- Job: the fixed abutment for a rubber track's tensioning screw, inside the beam that carries the track's wheels.
- Datum: the screw's axis, which runs along the beam.
- Screw: M12. It slides lengthwise through this part and is held level by it. An adjusting nut, 18 across flats, bears on the front face.
- Beam: a channel open below, 92 wide inside. The underside of its back lies 57 above the axis, its inside corners have a 4 mm radius, and its walls reach 37 below the axis.
- A slot in the back, centred over the axis, is 10.3 across the beam and 8.3 along it, in 4 mm sheet.
- Load: 1.9 kN along the screw, when the machine reverses at peak torque.
- Mud and water. 2,000 a year.

The nut pushes on the middle of a plate held at its edges, so thickness matters most. I use 8 mm S235, laser-cut and welded in. It fills the channel's 92 mm width and meets its back, so three edges can be welded.

Taken as a simple beam between the walls, 1.9 kN gives 1,900 x 92 / 4 = 43.7 N m. Across the hole 68 mm of plate is left, which makes about 60 MPa. The 8 mm also gives the screw some length to be guided on.

The hole is 13 mm: the M12 slides through freely and can't droop far. The top corners are cut by 6 mm to clear the beam's bends. A 10 mm tab, 2.5 high, drops into the slot and fixes the plate's place along the beam before welding. The lower edge stops 24 mm below the axis, inside the walls.

CAD program (OpenSCAD, mm):

```openscad
// Tension plate.

$fn = 96;

M12_HOLE = 13;
TAB_L = 10;
TAB_H = 2.5;
TRACK_T = 30;
TRACK_RIB = 4;
IDLER_D = 142;
IDLER_Z = TRACK_T + TRACK_RIB + IDLER_D / 2;
BEAM_W = 100;
BEAM_T = 4;
BEAM_TOP = 166;
BEAM_INSIDE = BEAM_W - 2 * BEAM_T;
TENSION_T = 8;

// The corners of a symmetric outline, from those of its +u half.
function both_halves(corners) = concat(
    corners,
    [for (i = [len(corners) - 1 : -1 : 0]) [-corners[i][0], corners[i][1]]]
);

top = BEAM_TOP - BEAM_T - IDLER_Z;
half = BEAM_INSIDE / 2;

module plate() {
    linear_extrude(height = TENSION_T)
        difference() {
            polygon(both_halves([
                [half, -24],
                [half, top - 6],
                [half - 6, top],
                [TAB_L / 2, top],
                [TAB_L / 2, top + TAB_H]
            ]));
            circle(d = M12_HOLE);
        }
}

plate();
```
